- This is the hinge pin of an exoskeleton's knee, which can swing through 112°.
- Measured along the pin from the middle of the joint, the fork's two cheeks lie from 10.1 to 15.5 mm on either side. One is reamed 15 mm, the other 14 mm. Both are aluminium 7075-T6.
- Between them, two dry-lined bushes of 15 mm bore sit in the other bar, from 1 to 10 mm either side of the middle.
- Clothing brushes past both outer faces, so nothing may stand proud of them.
- Worst load: 750 N along the leg, which also tilts the joint sideways with 103 N m.
- Rain and dust, no grease.
- The pin must not turn or creep in the fork.
- 240 a year.

The tilting moment loads the pin most. Without the chamfers at its ends, it bears on 5.1 mm of the near cheek and, beside a relief groove, on 3.9 mm of the far one. The middles of these two lengths are 25.7 mm apart, so each takes 103 N m / 25.7 mm = 4.0 kN, and half of the 750 N brings one of them to 4.4 kN. That is at most 80 MPa on the 3.9 mm, low for 7075-T6. The bushes' middles are only 11 mm apart and push back with 9.7 and 9.0 kN, which leaves 5.4 kN across the pin between them, or 31 MPa of shear. It bends most at the far bush's middle, 7.55 mm from that of the 3.9 mm: 4.4 kN x 7.55 mm = 33 N m, or about 100 MPa in the solid 15 mm pin. At the groove, where 13.64 mm are left, it is 4.4 kN x 2.95 mm = 13 N m, or about 52 MPa, and 156 MPa if a sharp corner triples it. All are low for hardened steel.

A head or clip would stand out, so the pin is pressed into both cheeks and ends flush, 31 mm long. It has three diameters. The 14.04 mm end passes freely through the larger cheek and the bushes. The middle runs at 14.97 mm. The last 5.4 mm is 15.04 mm and grips the near cheek. The step between the first two stops on the far cheek's inner face, which sets the depth.

It is turned from 420 stainless, which resists rain and can be hardened. The three seats are cut in one chucking and ground after hardening, so they stay in line and give the dry linings a smooth, hard track. A wheel cannot grind the 14.04 mm end into a square corner at its step, though: it leaves a radius, and one of 0.3 mm would ride on the edge of the far cheek's hole and hold the pin up to 0.3 mm proud of the near face. So that end has a relief groove beside the step, 1 mm wide and 0.2 mm deep, in which the wheel runs out.

The model, in build123d:

```python
"""Knee pin. Solid, and tight in both cheeks, but for a grinding relief beside its step."""

from build123d import *

LEAD_IN = 0.5
RUNNING = 0.03  # off a pin that runs in a bush
END_PLAY = 0.1
BUSH_WALL = 1
KNEE_BUSH = (15, 9, 23)
PIN_PRESS = 0.04  # on a ground pivot pin, over its reamed seat
BAR_T = 18
FORK_T = 31
KNEE_PIN_END = 14  # the pin is pressed flush through both cheeks, and its step stops on the far one
KNEE_PIN_RELIEF = (1, 0.2)  # groove beside the step, in which the grinding wheel runs out: width, depth
FLANGE = BUSH_WALL + END_PLAY  # what a bush takes up at the face of its eye
FORK_GAP = BAR_T + 2 * FLANGE


def rounded(corners):
    """A polygon of (x, y) or (x, y, radius) corners."""
    with BuildSketch() as flat:
        with BuildLine():
            Polyline(*[c[:2] for c in corners], close=True)
        make_face()
        for x, y, *radius in corners:
            if radius:
                fillet(flat.vertices().sort_by_distance((x, y, 0))[0], radius[0])
    return flat.sketch if flat.face().normal_at().Z > 0 else Sketch([-flat.face()])


def turned(profile):
    """A round piece about z from its outline of (diameter, z) points; a third size rounds that corner."""
    with BuildPart() as piece:
        with BuildSketch(Plane.XZ):
            add(rounded([(d / 2, z, *radius) for d, z, *radius in profile]))
        revolve(axis=Axis.Z)
    return piece.part


seat, run, end, face, cheek = KNEE_BUSH[0] + PIN_PRESS, KNEE_BUSH[0] - RUNNING, KNEE_PIN_END + PIN_PRESS, FORK_T / 2, FORK_GAP / 2
width, groove = KNEE_PIN_RELIEF[0], end - 2 * KNEE_PIN_RELIEF[1]

result = turned([(0, face), (seat - 0.6, face), (seat, face - 0.3), (seat, cheek), (run, cheek), (run, -cheek), (groove, -cheek), (groove, -cheek - width), (end, -cheek - width), (end, LEAD_IN - face), (end - 2 * LEAD_IN, -face), (0, -face)])
```
